When a user pulls the tab of an optical plug, this part must push the cage's 5 mm wide spring tongue off a fixed post, then return. Distances run forward from the plug's stop face and up from its underside, in mm. The post is 2.65 wide and 0.65 deep, with its catch face at 2.5. The part runs in a covered groove 0.4 deep, 11.1 wide from -9.1 to -0.7, 5.2 wide ahead and 8.8 behind, where the step is its rear stop. The cover is cut away 2.2 wide ahead of -7.5 and 5.4 wide ahead of -2.8, so that a part can bend down through it. Beside the post, 26 degree ramps climb from 0.4 high at 3.0 to 2.1 high at 6.5. Two springs, 1.8 outside and 1.3 inside, lie at ±3.6, 1.3 high, from -9 to -2 at home. A plastic tab grips whatever reaches behind the head, at -10, and pulls with up to 30 N over a 3 mm stroke. It works 50 times; 200,000 are needed yearly.

One piece of 0.3 mm stainless 301 spring strip does the work of a lever, a pivot and a slide. A progressive die cuts and bends it.

A blade 1.8 mm wide carries a 5 mm fork whose two tines pass the post with 0.075 mm a side. Their tips are bent up at 26 degrees to lie on the ramps. As the slider moves back, the ramps force the tips down and the tines push the tongue away. With an 11 mm lever and about 1.4 mm of bend, the blade reaches at least 1,000 MPa. That needs very hard strip and suits only a short life, so it must be cycled in a test.

Wings 10.9 mm wide meet the rear stop after 3 mm and take the pull that draws the plug out. Two lugs, bent up, press on the springs, and a tang on each enters the coil. The tail has two slots that the tab's plastic fills.

The part in FreeCAD (millimetres):

```python
"""Latch slider."""

import FreeCAD as App
import Part
from FreeCAD import Vector
from math import cos, radians, sin, tan

NOSE = 47.5
POST_X = NOSE - 45
HEAD_L = 10
SLIDER_T = 0.3
SLIDER_R = 1.2
GROOVE = 0.4
BLADE_X, BLADE_W, FORK_X = -4.5, 1.8, 0.2  # the spring blade that carries the fork
TINE_IN, TINE_OUT, TINE_KNEE, TINE_H, TINE_LEG, TINE_TIP, RAMP = 1.4, 2.5, 5, 1.4, 60, 0.8, 26  # the cage's tongue is 5 wide
SPRING_L = 7
SPRING_X = -9
SPRING_Z = 1.3
LUG_X, LUG_L, LUG_Y, LUG_H, TANG_L, TANG_H = SPRING_X + SPRING_L, 1.3, 3.4, 2.2, 0.9, 0.8  # the tang enters the spring
PLATE_W, WING_X, WING_Y = 8.6, -6.1, 5.45  # the plate is the springs' floor
TAIL_X, TAIL_W, TAIL_SLOT, TAIL_SLOTS = -13.5, 4, (2.4, 0.6), (-10.85, -12.5)
SIDES = (1, -1)
BOTTOM = (GROOVE - SLIDER_T) / 2


def upright_edges(shape):
    """The edges of a flat piece that run along z."""
    return [e for e in shape.Edges if abs(e.tangentAt(e.FirstParameter).z) > 0.99]


def span(x0, x1, width, radius=0):
    """A flat piece from x0 to x1, centred on y, as thick as the slider."""
    shape = Part.makeBox(x1 - x0, width, SLIDER_T, Vector(x0, -width / 2, BOTTOM))
    return shape.makeFillet(radius, upright_edges(shape)) if radius else shape


def strip(points, axis, thickness, radius):
    """The section of a bent strip, from the corners of its middle line, the axis of its bends and its inside radius."""
    normals = [axis.cross(q - p).normalize() for p, q in zip(points, points[1:])]

    half = thickness / 2
    bends = []
    for p, a, b in zip(points[1:], normals, normals[1:]):
        r = (radius + half) * (1 if a.cross(b).dot(axis) > 0 else -1)  # positive for a bend to the left
        centre = p + (a + b) * (r / (1 + a.dot(b)))
        bends.append((centre, r, (a, (a + b).normalize(), b)))

    # the left side, the right side and the two ends
    edges = []
    for offset in (half, -half):
        here = points[0] + normals[0] * offset
        for centre, r, directions in bends:
            start, middle, end = [centre - n * (r - offset) for n in directions]
            edges.append(Part.makeLine(here, start))
            edges.append(Part.Arc(start, middle, end).toShape())
            here = end
        edges.append(Part.makeLine(here, points[-1] + normals[-1] * offset))
    for p, n in ((points[0], normals[0]), (points[-1], normals[-1])):
        edges.append(Part.makeLine(p - n * half, p + n * half))
    return Part.Face(Part.Wire(Part.sortEdges(edges)[0]))


def tail_slot(x):
    """A round-ended slot across the tail."""
    length, width = TAIL_SLOT
    r = width / 2
    y = (length - width) / 2
    outline = Part.Wire([
        Part.makeLine(Vector(x + r, -y, 0), Vector(x + r, y, 0)),
        Part.Arc(Vector(x + r, y, 0), Vector(x, y + r, 0), Vector(x - r, y, 0)).toShape(),
        Part.makeLine(Vector(x - r, y, 0), Vector(x - r, -y, 0)),
        Part.Arc(Vector(x - r, -y, 0), Vector(x, -y - r, 0), Vector(x + r, -y, 0)).toShape(),
    ])
    return Part.Face(outline).extrude(Vector(0, 0, GROOVE))


CREST_X = TINE_KNEE + TINE_H / tan(radians(TINE_LEG))
TINE = [(POST_X - 0.2, 0), (TINE_KNEE, 0), (CREST_X, TINE_H), (CREST_X + TINE_TIP * cos(radians(RAMP)), TINE_H + TINE_TIP * sin(radians(RAMP)))]
LUG = [(WING_Y, 0), (LUG_Y, 0), (LUG_Y, LUG_H - GROOVE / 2)]


def slider_plate():
    """The slider's flat part: tail, plate, wings with the lugs' arms, and the blade with the root of its fork."""
    half = [(BLADE_X, BLADE_W / 2), (FORK_X, BLADE_W / 2), (FORK_X + 1.2, TINE_OUT), (TINE[0][0], TINE_OUT)]
    outline = [Vector(x, y, BOTTOM) for x, y in [(x, -y) for x, y in half] + half[::-1]]
    blade = Part.Face(Part.makePolygon(outline + outline[:1])).extrude(Vector(0, 0, SLIDER_T))

    plate = span(TAIL_X, -HEAD_L, TAIL_W, radius=0.6)
    plate = plate.fuse(span(-HEAD_L - 1.3, WING_X + 1, PLATE_W, radius=0.3))
    plate = plate.fuse(span(WING_X, LUG_X + LUG_L, 2 * WING_Y))
    plate = plate.cut(span(LUG_X - TANG_L - 0.4, 0, 2 * (LUG_Y + SLIDER_R + SLIDER_T / 2), radius=0.15))
    plate = plate.cut(span(BLADE_X, 0, 2 * TINE_OUT + 0.4))
    plate = plate.fuse(blade).removeSplitter()

    corners = [e for e in upright_edges(plate) if abs(e.CenterOfMass.x - BLADE_X) < 0.01]
    plate = plate.makeFillet(0.3, corners)
    for x in TAIL_SLOTS:
        plate = plate.cut(tail_slot(x))  # the tab's plastic fills these
    return plate


slider = slider_plate()
tang_zone = Part.makeBox(
    4 * TANG_L, 2 * WING_Y, TANG_H, Vector(LUG_X - 2 * TANG_L, -WING_Y, SPRING_Z - TANG_H / 2)
)
for s in SIDES:
    tine_line = [Vector(x, s * TINE_IN, GROOVE / 2 + z) for x, z in TINE]
    tine = strip(tine_line, Vector(0, 1, 0), SLIDER_T, SLIDER_R).extrude(Vector(0, s * (TINE_OUT - TINE_IN), 0))

    lug_line = [Vector(LUG_X, s * y, GROOVE / 2 + z) for y, z in LUG]
    lug_section = strip(lug_line, Vector(1, 0, 0), SLIDER_T, SLIDER_R)
    lug = lug_section.extrude(Vector(LUG_L, 0, 0))
    tang = lug_section.extrude(Vector(-TANG_L, 0, 0)).common(tang_zone)

    slider = slider.fuse(tine).fuse(lug).fuse(tang)

result = slider.removeSplitter()
Part.show(result)
```
